A wire feeder rides on a robot's elbow, and the metal inside it is at welding voltage. Something must separate it from the steel angles that carry it.

- The datum is the middle of the feeder's four M6 screws, 150 by 36 mm apart, which come up through the angles into blind threads in its plastic case.
- The feeder's underside reaches from 91 mm behind to 121 mm ahead of the datum, and from 86 mm on one side to 44 mm on the other. Nothing should stick out beyond it.
- The angles' flanges are 176 mm long and begin 5 mm from the middle on each side.
- At least 5 mm must separate feeder and steel.
- The feeder weighs 5.2 kg and is shaken by the arm; spatter may land nearby.
- Make 400 a year.

One flat sheet under the whole feeder insulates it and bridges the gap between the angles. I choose black acetal, 8 mm thick: it insulates, takes up little water and is stiff enough to be clamped by the screws. Eight millimetres exceed the 5 asked for, which leaves something for dirt along the edges.

The sheet is 202 by 120 mm and stays 4 to 6 mm inside the feeder's edge on every side, so the case shelters it from spatter. Its corners have an 8 mm radius.

Four plain 6.6 mm holes let the M6 screws through. They need no insulating sleeves, because their threads end blind in the feeder's plastic case.

Laser cutting makes outline and holes in one step, without a tool to pay for.

The part in build123d (millimetres):

```python
"""Feeder pad. Insulates the feeder from the arm.

The middle of the four screws lies at x = 85, y = 0; +x points ahead, and the pad's underside is z = 0.
FEEDER_Y leaves out the feeder's door, which adds 18 mm on the +y side.
"""

import math
from build123d import *

CLEAR = {3: 3.4, 4: 4.5, 5: 5.5, 6: 6.6, 8: 9, 10: 11, 12: 13.5, 16: 18}
WAYS = {"+X": (1, 0, 0), "-X": (-1, 0, 0), "+Y": (0, 1, 0), "-Y": (0, -1, 0), "+Z": (0, 0, 1), "-Z": (0, 0, -1)}


def corners(du, dv, centre=(0, 0)):
    return [(centre[0] + i * du / 2, centre[1] + j * dv / 2) for i, j in ((1, 1), (-1, 1), (-1, -1), (1, -1))]


RIB_X = (50, 120)
FEEDER_X = (-6, 206)
FEEDER_Y = (-86, 26)
FEEDER_PAD_T = 8
RIB_MIDDLE = sum(RIB_X) / 2
FEEDER_SCREWS = corners(150, 36, (RIB_MIDDLE, 0))


def face(way, level, u=0, v=0):
    """The plane that looks along way, at level on that axis and at u, v on the other two."""
    origin = [u, v]
    origin.insert("XYZ".index(way[1]), level)
    return Plane(origin=origin, x_dir=(0, 1, 0) if way[1] == "X" else (1, 0, 0), z_dir=WAYS[way])


def places(way, level, at):
    return [face(way, level, *p).location for p in at]


def outline(points, radii=0, plane=Plane.XY):
    """A polygon, with one corner radius or with one for each corner that names it as a third number."""
    with BuildSketch(plane) as sketch:
        Polygon(*[p[:2] for p in points], align=None)
        for p in points:
            if r := p[2] if len(p) > 2 else radii:
                fillet(sketch.vertices().sort_by_distance((p[0], p[1], 0))[0], r)
    return sketch.sketch


def oblong(u0, u1, v0, v1, r=0):
    return [(u0, v0, r), (u1, v0, r), (u1, v1, r), (u0, v1, r)]


def prism(points, low, high, way="+Z", taper=0, mode=Mode.ADD, radii=0):
    """Extrudes an outline, given on the two other axes, from low to high on the axis of way; it narrows toward high."""
    plane = face({"X": "+X", "Y": "-Y", "Z": "+Z"}[way[1]], low)
    toward = Vector(WAYS["+" + way[1]]) * math.copysign(1, high - low)
    shape = outline(points, radii, plane)
    if not taper:
        return extrude(shape, abs(high - low), dir=toward, mode=mode)
    narrow = inset([(*p[:2], p[2] if len(p) > 2 else radii) for p in points], abs(high - low) * math.tan(math.radians(taper)))
    return loft([shape, outline(narrow, plane=plane).moved(Location(toward * abs(high - low)))], ruled=True, mode=mode)


def inset(points, by):
    """The outline drawn in all round; corner radii stay."""
    turn = math.copysign(1, sum(a[0] * b[1] - a[1] * b[0] for a, b in zip(points, points[1:] + points[:1])))
    drawn = []
    for before, p, after in zip(points[-1:] + points[:-1], points, points[1:] + points[:1]):
        a, b = [Vector(q[1] - r[1], r[0] - q[0]).normalized() * turn for q, r in ((before, p), (p, after))]
        shift = (a + b) * (by / (1 + a.dot(b)))
        drawn.append((p[0] + shift.X, p[1] + shift.Y, *p[2:]))
    return drawn


def bores(at, d, low, high, way="+Z"):
    with Locations(*places("+" + way[1], (low + high) / 2, at)):
        Cylinder(d / 2, abs(high - low), mode=Mode.SUBTRACT)


with BuildPart() as pad:
    prism(oblong(FEEDER_X[0] + 4, FEEDER_X[1] - 6, FEEDER_Y[0] + 6, FEEDER_Y[1] + 14, 8), 0, FEEDER_PAD_T)
    bores(FEEDER_SCREWS, CLEAR[6], 0, FEEDER_PAD_T)

result = pad.part
```
